This is the end wall of a welded carriage that travels on two rails; it hangs under the deck, between side skirts 540 mm apart, and two bearers 120 mm wide butt against it, 150 mm each side of the middle and 74.5 to 94 mm below the deck. Measured from the deck's underside, the feed screw's axis lies 100.5 mm down on the middle, the rail tops 110 mm down, and an 8 mm grease tube crosses the wall above each rail, 102 mm down and 150 mm out. At assembly the screw's nut, with an 80 mm flange and a grease boss reaching 49 mm from the axis to one side, 22.5° above the horizontal, passes through the wall; in a crash a 32 mm buffer strikes it 64.5 mm down and 105 mm off the middle with up to 9.6 kN, and two walls are needed a year.

The buffer sets the thickness. Taken as a cantilever from the deck, half the wall sees 9.6 kN x 64.5 mm over a section 218 mm wide and 15 mm thick: about 76 MPa, without counting the skirts. S235 plate carries that and welds to deck, skirts and bearers.

The wall is 540 mm wide and 100.5 mm deep, so its lower edge runs 9.5 mm above the rails. An arch 104 mm wide and 48 mm high lets the nut through with its grease boss. Its upper corners are rounded to 15 mm.

The lower edge would cut into the grease tubes by 2.5 mm. Two notches, 16 mm wide and 6.5 mm high, clear them by 4 mm above and at each side.

The whole outline is flat, so one laser cut makes it.

CAD program (FreeCAD, mm):

```python
"""Carriage end."""

import FreeCAD as App
import Part
from FreeCAD import Vector


def row(count, pitch, middle=0):
    return [middle + pitch * (k - (count - 1) / 2) for k in range(count)]


GROUND = 0.5  # comes off each ground face
T20 = 20 - GROUND
T25 = 25 - GROUND
G30_TOP = 42
BED_TOP = 300
X_RAILS_Y = row(2, 300)
X_SEAT, X_AXIS_Z = BED_TOP + T20, 355
CAR_W = 570
DECK = 480
CAR_WALL = 15
SKIRT_Z = 350
DECK_UNDER = DECK - T25
BEARER_Z = X_SEAT + G30_TOP


def block(x, y, z):
    """A box; each size is a centred length or (from, to)."""
    ends = [sorted(s) if isinstance(s, (tuple, list)) else (-s / 2, s / 2) for s in (x, y, z)]
    return Part.makeBox(*(b - a for a, b in ends), Vector(*(a for a, _ in ends)))


low = SKIRT_Z + 5
notches = X_RAILS_Y

deep, arch, half = low - DECK_UNDER, X_AXIS_Z + 48 - DECK_UNDER, CAR_W / 2 - CAR_WALL
piece = block(CAR_WALL, (-half, half), (deep, 0))

opening = block(CAR_WALL, (-52, 52), (deep, arch))
corners = [
    e for e in opening.Edges
    if abs(e.CenterOfMass.z - arch) < 0.01 and abs(abs(e.CenterOfMass.y) - 52) < 0.01
]
piece = piece.cut(opening.makeFillet(15, corners))

for y in notches:
    piece = piece.cut(block(CAR_WALL, row(2, 16, y), (deep, BEARER_Z - DECK_UNDER)))  # passes a block's grease tube

result = piece.removeSplitter()
Part.show(result)
```
